This link of a palletizing robot swings ±70° from upright and carries the forearm. Datum: shoulder axis and mid-plane; x runs to the elbow, z toward the drive.

- Drive output: Ø250, its face at z = 125, entering 5 mm; twelve M16 on Ø200, Ø10 dowel at x = 70.
- Elbow axis at x = 950. A hub 150 mm wide, 170 over its caps, turns there on a fixed Ø70 shaft, whose Ø112 head seats at z = −135 and takes four M8 on Ø92.
- End buffers press at z = 90 to 140, 225 mm out, on radial planes at 59.5° and 260.5°. A Ø10 gauge pin enters at (116, 170).
- Two buffers, 110 × 50 and 80 high, are mounted at x = 595, y = 24, z = ±63, facing +y. The elbow's crank, 160 mm wide with counterweights outside z = ±84, or the forearm's tail, 180 over its bosses, squeezes them by up to 35 mm.
- A Ø32 cable bundle runs from shoulder to elbow on M6 clips.
- Lifting points: M16.
- With the arm upright, the waist motor lifts out under the shoulder: where x is below −18, all below z = 85 stays free.
- Peaks: 11 kN m in the swing plane, 8 kN m sideways, repeated. A run into the waist's end stop, which is rare: up to 35 kN m sideways.
- 300 a year.

Bending both ways plus twist calls for a closed box, and the cables can then run inside it. At this volume a cored sand casting is right, in ductile iron because the load reverses.

Walls are 16 mm. At x = 350 the box is 214 × 182 mm, and 8 kN m sideways makes about 13 MPa there. The hard place is the root, where the load leaves a hub that lies to one side. Its 40 mm plate, which also gives the M16 screws full thread, tapers into the box's side by about x = 250. I estimate ±110 MPa at the root, to be tested. A run into the waist's end stop bends the arm sideways 4.4 times as hard: about 60 MPa at x = 350, but up to 480 MPa at the root if sideways bending makes all of those 110. EN-GJS-500-7 yields at 320 MPa, so a first casting must be loaded to 35 kN m sideways, and the root thickened if it takes a set.

The elbow is a fork with ears from 90 to 135 mm either side, 15 mm clear of the hub and 5 mm clear of its caps. A wall under the fork keeps the box closed. The fork runs on down the arm's back, 180 mm wide, which alone would leave the bosses of the forearm's tail no side clearance: after about 18 mm of squeeze on the buffers they would catch its edges. So both inner faces are milled back 3 mm there, to z = ±93, from x = 520 to 650 and down to y = 70; at the full 35 mm the bosses reach down to y = 82. The crank's counterweights are wider than the fork: after about 9 mm of squeeze they strike the arm's back near x = 690. Their edge toward the arm must be cut back 35 mm, over the 50 mm of their thickness next to the crank. Two gusseted horns on the shoulder hub meet the end buffers. The bundle enters through a gate at the root and leaves by an oval window in the far side. The mould parts at z = 80.

The part in FreeCAD (millimetres):

```python
"""Lower arm."""

import math
import FreeCAD as App
import Part
from FreeCAD import Vector


def polar(radius, angle):
    return radius * math.cos(math.radians(angle)), radius * math.sin(math.radians(angle))


def ring(diameter, count, first=0):
    """Points evenly spaced on a circle."""
    return [polar(diameter / 2, first + 360 * k / count) for k in range(count)]


LOWER_ARM = 950
SHOULDER_RANGE = (-70, 70)
DRAFT = 1.1
PLAY = 0.16  # added to the large milled seats of the bought reducers
LEAD = 0.8  # lead-in of bored seats
PITCH = {3: 0.5, 4: 0.7, 5: 0.8, 6: 1, 8: 1.25, 10: 1.5, 12: 1.75, 16: 2, 20: 2.5}


class ARM_GEAR:  # size 500
    carrier = 250
    bolts = ring(200, 12, 15)
    dowel = [(70, 0)]


GEAR_FACE = 125  # the drive's output face from the middle plane
PILOT = 5  # depth of the recesses that centre on a carrier
GAUGE_PIN = 10  # with an axis at zero, this pin passes from a reamed hole in one link into its mate in the next


class SEAL:  # DIN 3760
    shaft = 70


EAR_IN = 90
EAR_OUT = 135


class SHAFT_HEAD:
    holes = ring(92, 4, 45)


RECESS_R = 192


class STOP:  # the two end buffers, and the two horns on the hub that meet them
    at = 250
    half = 30
    past = 0.5
    out = 225
    face = 90
    horn = 28
    root = 110


class BUFFER:  # takes 1.9 kJ in 35 mm; the loaded arm rests on it with 3 MPa
    long = 110
    wide = 50
    holes = [(-35, 0), (35, 0)]


class MOTOR_WAY:
    under = 18  # with the arm upright, the hub's rim is cut away from here down, so that the waist motor lifts out


class HARNESS:  # x, y, slant of its clips
    window = (620, -48, 0)
    pad = -130
    hub = (96, 0, 162)
    arm = (815, 0, 40)
    boss = -134
    gate = (125, -42)


class HARNESS_WAY:  # the rim of the lower arm's hub is cut back on this side, clear of the harness at every shoulder angle
    heading = 125
    deep = 75


ARM_PARTING, ARM_WALL, ARM_EDGE, ARM_HUB_R, ARM_HUB_IN, HUB_WALL, CUP_R, ARM_EAR_R = 80, 16, 28, 152, 28, 40, 122, 76
ARM_ROWS = [(50, -132, 100, 36, 118), (150, -166, 58, 33, 122), (250, -162, 46, -5, 127), (350, -146, 68, -55, 127), (450, -130, 90, -102, 125),
            (550, -116, 98, -118, 122), (650, -104, 102, -122, 122), (750, -93, 112, -129, 129), (850, -80, 112, -131, 131), (950, -62, 62, -131, 131)]  # x, y0, y1, z0, z1
ARM_CROTCH = [(840, -160), (1070, -160), (1070, 170), (470, 170), (500, 12), (700, 12), (840, -25)]  # a wall under it closes the box
CROTCH_EDGE = 11


class ARM_ROOT:  # a wall with a gate for the harness closes the box at the hub, whose plate tapers into the box's side
    heading = -18
    wall = 150
    taper = 300
    gate = 64
    corner = 8


class LINK_BUFFERS:  # in the arm's back: the crank's nose or the forearm's tail meets them
    x = 595
    y = 24
    z = 63


class TAIL_WAY:  # milled into both sides of the fork from the arm's back: 3 mm of clearance beside the bosses of the forearm's tail
    x = (520, 650)
    y = (70, 130)
    z = 93
    corner = 10


ARM_PLUG = (830, -35, 28)  # x, y, radius of a round boss
ARM_BOSSES, ARM_BOSS_TOP = [(268, -5), (268, -118)], 135  # M16 for lifting gear
WINDOW = (122, 56)

CENTRE = [(0, 0)]
UP = Vector(0, 0, 1)
NEAR = App.Rotation(Vector(1, 0, 0), 90)  # a profile's y runs up, its normal along -Y
ACROSS = App.Rotation(Vector(1, 1, 1), 120)  # a profile's x runs along Y, its y up, its normal along X


def place(shape, rotation, at=Vector(0, 0, 0)):
    return shape.transformed(App.Placement(at, rotation).toMatrix())


def holes(kind, face, points, d, depth, through=False):
    """Tools for holes into a face. kind: tap, ream or seat (bored, with a lead-in)."""
    r = d / 2
    if kind == "seat":
        tool = Part.makeCone(r + LEAD, r, LEAD).fuse(Part.makeCylinder(r, depth - LEAD, Vector(0, 0, LEAD)))
    else:
        tool = Part.makeCylinder(r, depth)
    if kind == "tap" and not through:
        pitch = PITCH[d]
        tool = tool.fuse(Part.makeCylinder(r - pitch / 2, 3 * pitch, Vector(0, 0, depth)))
    into = App.Rotation(Vector(1, 0, 0), 180)
    return [tool.transformed((face * App.Placement(Vector(x, y, 0), into)).toMatrix()) for x, y in points]


def blend(casting, bosses, radius):
    """Adds the lifting bosses to the casting, with a fillet where they meet it."""
    casting = casting.fuse(bosses)
    feet = [e for e in casting.Edges
            if any(all(math.hypot(v.X - x, v.Y - y) < 26 and v.Z < ARM_BOSS_TOP - 5 for v in e.Vertexes) for x, y in ARM_BOSSES)]
    return casting.makeFillet(radius, feet)


def above(z, x=0, y=0):
    return App.Placement(Vector(x, y, z), App.Rotation())


def below(z, x=0, y=0):
    """A face that looks down: its y runs the other way."""
    return App.Placement(Vector(x, y, z), App.Rotation(Vector(1, 0, 0), 180))


def belt(wheels, z=0):
    """The outline that a belt takes anticlockwise round circles (x, y, radius); a negative radius is a hollow."""
    following = wheels[1:] + wheels[:1]
    runs = []
    for (x0, y0, r0), (x1, y1, r1) in zip(wheels, following):
        heading = math.atan2(y1 - y0, x1 - x0) - math.asin((r1 - r0) / math.hypot(x1 - x0, y1 - y0))
        out = Vector(math.sin(heading), -math.cos(heading), 0)
        runs.append((heading, Vector(x0, y0, z) + out * r0, Vector(x1, y1, z) + out * r1))
    edges = []
    for (heading, a, b), (onward, c, _), (x, y, r) in zip(runs, runs[1:] + runs[:1], following):
        edges.append(Part.LineSegment(a, b).toShape())
        if r:
            turn = (onward - heading) % (2 * math.pi)
            if r < 0:
                turn -= 2 * math.pi
            middle = heading + turn / 2
            edges.append(Part.Arc(b, Vector(x + r * math.sin(middle), y - r * math.cos(middle), z), c).toShape())
    return Part.Wire(edges)


def rounded(corners):
    """A polygon (x, y, corner radius), anticlockwise, as the circles of a belt."""
    wheels = []
    for before, (x, y, r), after in zip(corners[-1:] + corners[:-1], corners, corners[1:] + corners[:1]):
        corner = Vector(x, y, 0)
        a = Vector(before[0], before[1], 0) - corner
        b = Vector(after[0], after[1], 0) - corner
        a.normalize()
        b.normalize()
        inward = a + b
        inward.normalize()
        centre = corner + inward * (r / math.sin(math.acos(a.dot(b)) / 2))
        wheels.append((centre.x, centre.y, math.copysign(r, b.cross(a).z)))
    return wheels


def inset(wheels, by):
    return [(x, y, r - by) for x, y, r in wheels]


def oblong(x0, x1, y0, y1, r):
    return rounded([(x0, y0, r), (x1, y0, r), (x1, y1, r), (x0, y1, r)])


def disc(x, y, r):
    return [(x, y, r)]


def prism(outline, z0, z1):
    return Part.Face(belt(outline, z0)).extrude(Vector(0, 0, z1 - z0))


def drafted(outline, z0, z1, edge=0, draft=DRAFT):
    """The outline at z0, drawn with draft to z1, where its edge is rounded."""
    end = inset(outline, abs(z1 - z0) * math.tan(math.radians(draft)))
    if len(outline) == 1:
        x, y, r = outline[0]
        (low, r_low), (high, r_high) = sorted([(z0, r), (z1, end[0][2])])
        solid = Part.makeCone(r_low, r_high, high - low, Vector(x, y, low))
    else:
        solid = Part.makeLoft([belt(outline, z0), belt(end, z1)], True, True)
    if edge:
        solid = solid.makeFillet(edge, [e for e in solid.Edges if all(abs(v.Z - z1) < 1e-5 for v in e.Vertexes)])
    return solid


def slab(outline, z0, z1, parting=0):
    """A cast plate or boss: widest at the parting, with draft to both faces."""
    return drafted(outline, parting, z1).fuse(drafted(outline, parting, z0))


def horn_places(lowest, highest):
    """The headings of the two horns of a hub whose link heads between those angles: X runs along the face that meets the buffer."""
    return [STOP.at + STOP.half + STOP.past - lowest, STOP.at - STOP.half - STOP.past - highest]


ARM_HORNS = horn_places(90 - SHOULDER_RANGE[1], 90 - SHOULDER_RANGE[0])


def zero_hole(horns):
    """Where the gauge pin enters the second horn, about the shoulder."""
    at = App.Rotation(UP, horns[1]).multVec(Vector(RECESS_R + 13, -STOP.horn / 2, 0))
    return [(at.x, at.y)]


def stop_horns(places, parting):
    """Gussets on a hub, each with a head as wide as the buffer."""
    tip, horns = STOP.out + BUFFER.long / 2 + 4, []
    for heading, hand in zip(places, (1, -1)):
        gusset = [(x, hand * y, 6) for x, y in ((100, 3), (tip - 3, 3), (tip - 3, STOP.horn + 3), (80, STOP.root))][::hand]
        head = oblong(tip - BUFFER.long - 6, tip, *sorted((0, hand * STOP.horn)), 4)
        for outline, low, high in ((rounded(gusset), 5, GEAR_FACE), (head, 3, STOP.face + BUFFER.wide)):
            horns.append(slab(outline, parting - low, high, parting).rotated(Vector(0, 0, 0), UP, heading))
    return horns


def motor_way(down, z0, z1):
    """What a hub's rim lacks on that side, for changing the waist motor or for the harness."""
    return prism(oblong(MOTOR_WAY.under, 215, -300, 300, 10), z0, z1).rotated(Vector(0, 0, 0), UP, down)


def fork_ear(face, at):
    return holes("seat", face, [at], SEAL.shaft, EAR_OUT - EAR_IN, True)


LINK_SEATS = [App.Placement(Vector(LINK_BUFFERS.x, LINK_BUFFERS.y, side * LINK_BUFFERS.z), App.Rotation(Vector(1, 0, 0), -90)) for side in (1, -1)]


class ARM_CUTS:
    recess = holes("seat", above(GEAR_FACE + PILOT), CENTRE, ARM_GEAR.carrier + PLAY, PILOT)
    near = fork_ear(above(EAR_OUT), (LOWER_ARM, 0))
    far = fork_ear(below(-EAR_OUT), (LOWER_ARM, 0))
    hub = holes("tap", above(GEAR_FACE), ARM_GEAR.bolts, 16, HUB_WALL, True) + holes("ream", above(GEAR_FACE), ARM_GEAR.dowel, 10, 12)
    taps = (holes("tap", below(-EAR_OUT, LOWER_ARM), SHAFT_HEAD.holes, 8, 20) + holes("tap", above(ARM_BOSS_TOP), ARM_BOSSES, 16, 26, True)
            + holes("tap", below(HARNESS.boss, *HARNESS.arm[:2]), CENTRE, 6, 13) + holes("tap", below(GEAR_FACE - HUB_WALL, *HARNESS.hub[:2]), CENTRE, 6, 13))
    buffers = [cut for face in LINK_SEATS for cut in holes("tap", face, BUFFER.holes, 8, 14)]
    zero = holes("ream", above(STOP.face + BUFFER.wide), zero_hole(ARM_HORNS), GAUGE_PIN, 15)


def arm_section(x, y0, y1, z0, z1, wall=0):
    """A section of the lower arm: flat sides, round edges, front and back drafted from the parting."""
    lean, r = math.tan(math.radians(1.5)), ARM_EDGE - wall
    y0, y1, z0, z1 = y0 + wall, y1 - wall, z0 + wall, z1 - wall
    up, down = (z1 - ARM_PARTING) * lean, (ARM_PARTING - z0) * lean
    corners = [(y1, ARM_PARTING, 0), (y1 - up, z1, r), (y0 + up, z1, r), (y0, ARM_PARTING, 0), (y0 + down, z0, r), (y1 - down, z0, r)]
    return place(belt(rounded(corners)), ACROSS, Vector(x, 0, 0))


def lower_arm_body():
    body = Part.makeLoft([arm_section(*row) for row in ARM_ROWS], True, False, False, 8)
    hub = slab(disc(0, 0, ARM_HUB_R), ARM_HUB_IN, GEAR_FACE + PILOT, ARM_PARTING)
    body = body.fuse(hub.rotated(Vector(0, 0, 0), UP, 180))
    body = body.fuse(slab(disc(LOWER_ARM, 0, ARM_EAR_R), -EAR_OUT, EAR_OUT, ARM_PARTING))
    body = blend(body, [drafted(disc(*at, 26), 115, ARM_BOSS_TOP, 3, 10) for at in ARM_BOSSES], 4)
    body = body.fuse([drafted(disc(*HARNESS.arm[:2], 16), -118, HARNESS.boss, 2, 10),
                      drafted(window_outline(*HARNESS.window, 16), -108, HARNESS.pad, 3, 10)])
    body = body.fuse(drafted(disc(*ARM_PLUG), 120, ARM_BOSS_TOP, 2, 10))
    for horn in stop_horns(ARM_HORNS, ARM_PARTING):
        body = body.fuse(horn)
    return body


def crotch_outline(grown=0):
    return inset(rounded([(x, y, 30) for x, y in ARM_CROTCH]), -grown)


def lower_arm_fork():
    """Between the ears and down the arm's back, with a seat for the two buffers."""
    half = BUFFER.long / 2 + 6
    fork = prism(crotch_outline(), -EAR_IN, EAR_IN)
    fork = fork.makeFillet(CROTCH_EDGE, [e for e in fork.Edges if abs(abs(e.CenterOfMass.z) - EAR_IN) < 1e-5])
    return fork.cut(prism(oblong(LINK_BUFFERS.x - half, LINK_BUFFERS.x + half, 0, LINK_BUFFERS.y, 5), -EAR_OUT, EAR_OUT))


def harness_ways():
    """Where the hub's rim is cut back for the harness, and its gate into the box."""
    (x, y), half = HARNESS.gate, ARM_ROOT.gate / 2
    way = motor_way(HARNESS_WAY.heading, 0, HARNESS_WAY.deep)
    way = way.makeFillet(ARM_ROOT.corner, [e for e in way.Edges if abs(e.CenterOfMass.z - HARNESS_WAY.deep) < 1e-5])
    gate = oblong(y - half, y + half, ARM_HUB_IN + ARM_WALL, GEAR_FACE - HUB_WALL - 1, ARM_ROOT.corner)
    return [way, place(prism(gate, -ARM_ROOT.gate, ARM_ROOT.gate), ACROSS, Vector(x, 0, 0))]


def lower_arm_room():
    floor = GEAR_FACE - HUB_WALL
    root = rounded([(0, 0, 5), (ARM_ROOT.wall, 0, 5), (ARM_ROOT.wall, floor, ARM_ROOT.corner), (ARM_ROOT.taper, GEAR_FACE, 5), (ARM_ROOT.taper, 150, 5), (0, 150, 5)])
    room = Part.makeLoft([arm_section(*row, ARM_WALL) for row in ARM_ROWS[:-1]], True, False, False, 8)
    room = room.cut(place(prism(root, -300, 300), NEAR).rotated(Vector(0, 0, 0), UP, ARM_ROOT.heading))
    room = room.fuse(Part.makeCylinder(CUP_R, floor).rotated(Vector(0, 0, 0), UP, 180))
    room = room.cut(prism(crotch_outline(ARM_WALL), -EAR_OUT, EAR_OUT))
    room = room.fuse(prism(window_outline(*HARNESS.window), -EAR_OUT - 10, -EAR_IN))
    return room.fuse([motor_way(180, 0, floor), *harness_ways()]).removeSplitter()


def window_outline(x, y, slant, grown=0):
    dx, dy = polar((WINDOW[0] - WINDOW[1]) / 2, slant)
    return [(x - dx, y - dy, WINDOW[1] / 2 + grown), (x + dx, y + dy, WINDOW[1] / 2 + grown)]


arm = lower_arm_body()
arm = arm.cut([lower_arm_room(), lower_arm_fork()])
arm = arm.cut(place(prism(oblong(*TAIL_WAY.x, -TAIL_WAY.z, TAIL_WAY.z, TAIL_WAY.corner), -TAIL_WAY.y[1], -TAIL_WAY.y[0]), NEAR))
arm = arm.removeSplitter()
arm = arm.cut(ARM_CUTS.recess + ARM_CUTS.near + ARM_CUTS.far)
arm = arm.cut(ARM_CUTS.hub + ARM_CUTS.taps + ARM_CUTS.buffers + ARM_CUTS.zero)

result = arm.removeSplitter()
Part.show(result)
```
